Behind a vacuum valve, this housing holds the rack, pinion and air cylinder that swing its gate. From the shaft axis on the valve's rear face, z outward and y along the cylinder, it clamps a 62 mm cup 17 mm high, holds a 48 mm pinion and a 37 mm bearing at z 45 to 52; a 16 mm rack at x 29, z 35 ends at y -4 and must stop after 29.3 mm, in a 20 x 28 mm bush. At y 46 sit the 62 mm tube, a spring of 42 mm bore and two hollow M8 x 1 rods at (x 54.5, z 9.5) and (3.5, 60.5), each pulling 0.92 kN and leading to valve ports at (x 54.5, y -13) and (3.5, 35). An M6 dog screw at (x 29, y 11.5), driven from the switch side into a groove of the rack, keeps its teeth toward the pinion and holds back the 0.6 kN spring when the cylinder is off. Two M3 screws at x 39 and 49, z 62.5 hold the lid, and an M8 x 1 cable gland enters the x 61 face at y 30, z 60.5. Three M6 screws must allow a degree either way; microswitches sit at z 55; 200 a year run at 80 °C.

The housing is milled from a 6061 block, worked from five sides, and anodised black. The cup's 62 mm bore and the 37 mm bearing seat are both cut from the base, so the pinion's two bearings line up. Between them a 50 mm bore clears the pinion by 1 mm all round.

The rack runs in a 16.5 mm blind bore behind its bush. The floor lies at y -33.3 and is the stop at full stroke, so no separate stop is needed.

At the cylinder face a 1.2 mm deep seat centres the tube, and a groove 3 mm deep leaves a 41 mm post inside the spring.

Each rod's threaded hole leads through drillings to a valve port, so no pipes are needed.

The M6 screws pass 7.5 mm holes. Their 0.75 mm of play at 44 mm radius gives the degree of turn.

The switches lie in a pocket 12 mm deep, open at the top for wiring.

The part in FreeCAD (millimetres):

```python
"""Gear housing."""

from math import hypot, radians, sin, sqrt, tan
import FreeCAD as App
import Part
from FreeCAD import Vector

SWING = 74.5
PLATE_H = 47
BOX_H = 67
TOWER_R = 29
BOX_X = (-6, 61)
BOX_Y = 5
NOSE = 46
HOUSING_SCREWS, HOUSING_SINK = [(43, -10), (-34, -12.5), (-16.5, 39)], (12, 7)
HOUSING_HOLE = 7.5  # the actuator turns a degree each way on the cup, which centres the closed gate
GLAND = (BOX_X[1], 30, 60.5)
MODULE = 1.5
TEETH = 30
PITCH_R = MODULE * TEETH / 2
STROKE = PITCH_R * radians(SWING)
CUP_D = 62
FRONT_BEARING, REAR_BEARING = (30, 55, 4, 17), (25, 37, 45, 52)  # bore, outside, from, to
END_PLAY = 0.1
SWITCH_Z, SWITCH_ANGLES, SWITCH_HOLES = 55, (30, 68), [(24.5, -3.25), (24.5, 3.25)]
ROOM_R, ROOM = TOWER_R - 2.5, (10.5, 7.5, 56.5, 40)  # for switches and wires
LID_SCREWS = [(39, BOX_Y, 62.5), (49, BOX_Y, 62.5)]
AXIS_X = 29
AXIS_H = 35
BLOCK_Z = 197
ROD_D = 8
ROD_AT = 25.5
RODS = [(ROD_AT, ROD_AT), (-ROD_AT, -ROD_AT)]  # the second is the bleed line
RECESS = 3
RECESS_R = (20.5, 29.5)
TUBE_SEAT = (62.1, 1.2)
SPIGOT = 8
PLUNGER_L = 24
BOSS = 6
PLUNGER_Z = BLOCK_Z - SPIGOT - PLUNGER_L
RACK_D = 16
RACK_Z = (-4, PLUNGER_Z - BOSS)
BUSH_D = 20
BUSH_L = 28
DOG_AT = 11.5
AIR_PORT, BLEED_PORT = (AXIS_X + ROD_AT, -13), (AXIS_X - ROD_AT, 35)
SWITCH_TAP = (2, 5.5)
ROD_TAP = (ROD_D, 11, 1)
AIR_D = 4
X, Y, Z = Vector(1, 0, 0), Vector(0, 1, 0), Vector(0, 0, 1)
CYLINDER = App.Placement(Vector(AXIS_X, 0, AXIS_H), App.Rotation(X, -90))
SWITCH_SCREWS = [tuple(App.Rotation(Z, a).multVec(Vector(*p, 0)))[:2] for a in SWITCH_ANGLES for p in SWITCH_HOLES]
COARSE = {2: 0.4, 3: 0.5, 4: 0.7, 5: 0.8, 6: 1, 8: 1.25, 10: 1.5, 12: 1.75}


def level(z, points):
    return [(*p, z) for p in points]


def drill(part, points, way, *steps):
    """Holes in the part; each step is a diameter and its depth."""
    for p in points:
        for d, depth in steps:
            part = part.cut(Part.makeCylinder(d / 2, depth, Vector(*p), way))
    return part


def tap_drill(m, depth, pitch=None):
    pitch = pitch or COARSE[m]
    return round(m - pitch, 1), depth + min(3 * pitch, 3.5)


def tap(part, points, way, m, depth, pitch=None):
    return drill(part, points, way, (m, depth), tap_drill(m, depth, pitch))


def rounded(*corners):
    """Edges from the first corner to the last; corners are (x, y) or (x, y, radius)."""
    points = [Vector(c[0], c[1], 0) for c in corners]
    edges, start = [], points[0]
    for i in range(1, len(corners)):
        p = points[i]
        if len(corners[i]) == 3:
            r = corners[i][2]
            a = (points[i - 1] - p).normalize()
            b = (points[i + 1] - p).normalize()
            half = a.getAngle(b) / 2
            middle = p + (a + b).normalize() * (r / sin(half) - r)
            first, last = p + a * (r / tan(half)), p + b * (r / tan(half))
            edges.append(Part.LineSegment(start, first).toShape())
            edges.append(Part.Arc(first, middle, last).toShape())
            start = last
        else:
            edges.append(Part.LineSegment(start, p).toShape())
            start = p
    return edges


def inner_fillet(radius, r, centre, way):
    """Three points of a fillet, from the circle about the origin to the line that lies in direction way."""
    on_circle = centre * (radius / centre.Length)
    on_line = centre + way * r
    middle = centre + (on_circle + on_line - centre * 2).normalize() * r
    return on_circle, middle, on_line


def slab(edges, z0, z1):
    face = Part.Face(Part.Wire(edges))
    face.translate(Vector(0, 0, z0))
    return face.extrude(Vector(0, 0, z1 - z0))


def plate_outline():
    return rounded((BOX_X[1], NOSE), (-22, NOSE, 5), (-41, -4, 15), (-41, -35, 3), (24, -39, 15), (BOX_X[1], -27, 22),
                   (BOX_X[1], NOSE))


def tower_outline():
    r = 4.5
    x, y = BOX_X[0] - r, BOX_Y - r
    right = inner_fillet(TOWER_R, r, Vector(sqrt((TOWER_R + r) ** 2 - y ** 2), y, 0), Y)
    left = inner_fillet(TOWER_R, r, Vector(x, sqrt((TOWER_R + r) ** 2 - x ** 2), 0), X)
    edges = rounded((right[2].x, BOX_Y), (BOX_X[1], BOX_Y, 2), (BOX_X[1], NOSE), (BOX_X[0], NOSE, 2), (BOX_X[0], left[2].y))
    return edges + [
        Part.Arc(left[2], left[1], left[0]).toShape(),
        Part.Arc(left[0], Vector(0, -TOWER_R, 0), right[0]).toShape(),
        Part.Arc(*right).toShape(),
    ]


def switch_room():
    r = 3.5
    x0, y0, x1, y1 = ROOM
    y = y0 - r
    right = inner_fillet(ROOM_R, r, Vector(sqrt((ROOM_R + r) ** 2 - y ** 2), y, 0), Y)
    # the slanted wall, from (0, 26) to (4, 29.5), starts where it leaves the circle
    foot = Vector(0, 26, 0)
    way = (Vector(4, 29.5, 0) - foot).normalize()
    along = foot.dot(way)
    left = foot + way * (sqrt(along ** 2 + ROOM_R ** 2 - hypot(foot.x, foot.y) ** 2) - along)
    edges = rounded((right[2].x, y0), (x1, y0, r), (x1, y1, r), (x0, y1, r), (x0, 29.5, r), (4, 29.5, r), (left.x, left.y))
    return edges + [
        Part.Arc(left, Vector(0, -ROOM_R, 0), right[0]).toShape(),
        Part.Arc(*right).toShape(),
    ]


GEAR_ROOM = [(CUP_D, FRONT_BEARING[3]), (50, REAR_BEARING[2]), (REAR_BEARING[1], REAR_BEARING[3] + END_PLAY), (33, SWITCH_Z + 1)]
RACK_ROOM = (RACK_D + 0.5, NOSE - RACK_Z[0] + STROKE)  # its floor stops the rack
AIR_GALLERY, BLEED_GALLERY = (5.5, NOSE - AIR_PORT[1] + 2), (4.5, AXIS_H + ROD_AT)

housing = slab(plate_outline(), 0, PLATE_H)
housing = housing.fuse(slab(tower_outline(), PLATE_H, BOX_H)).removeSplitter()
housing = housing.cut(slab(switch_room(), SWITCH_Z, BOX_H))
housing = drill(housing, [(0, 0, 0)], Z, *GEAR_ROOM)
nose = Vector(AXIS_X, NOSE, AXIS_H)
housing = drill(housing, [nose], -Y, (BUSH_D, BUSH_L + 2), RACK_ROOM)
for d, depth in ((2 * RECESS_R[1], RECESS), TUBE_SEAT):
    ring = Part.makeCylinder(d / 2, depth, nose, -Y)
    ring = ring.cut(Part.makeCylinder(RECESS_R[0], depth, nose, -Y))
    housing = housing.cut(ring)
housing = drill(housing, [(AXIS_X, DOG_AT, SWITCH_Z)], -Z, (6, SWITCH_Z - AXIS_H))  # M6
rods = [CYLINDER.multVec(Vector(*p, NOSE)) for p in RODS]
housing = tap(housing, rods, -Y, *ROD_TAP)
housing = drill(housing, rods[:1], -Y, AIR_GALLERY)
housing = drill(housing, level(0, [AIR_PORT]), Z, (AIR_D, rods[0].z))
housing = drill(housing, level(0, [BLEED_PORT]), Z, BLEED_GALLERY)
housing = drill(housing, level(PLATE_H, HOUSING_SCREWS), -Z, (HOUSING_HOLE, PLATE_H), HOUSING_SINK)
housing = tap(housing, level(SWITCH_Z, SWITCH_SCREWS), -Z, *SWITCH_TAP)
housing = drill(housing, LID_SCREWS, Y, (3.4, 4))
housing = drill(housing, [GLAND], -X, (8, 5))  # M8 x 1

result = housing.removeSplitter()
Part.show(result)
```
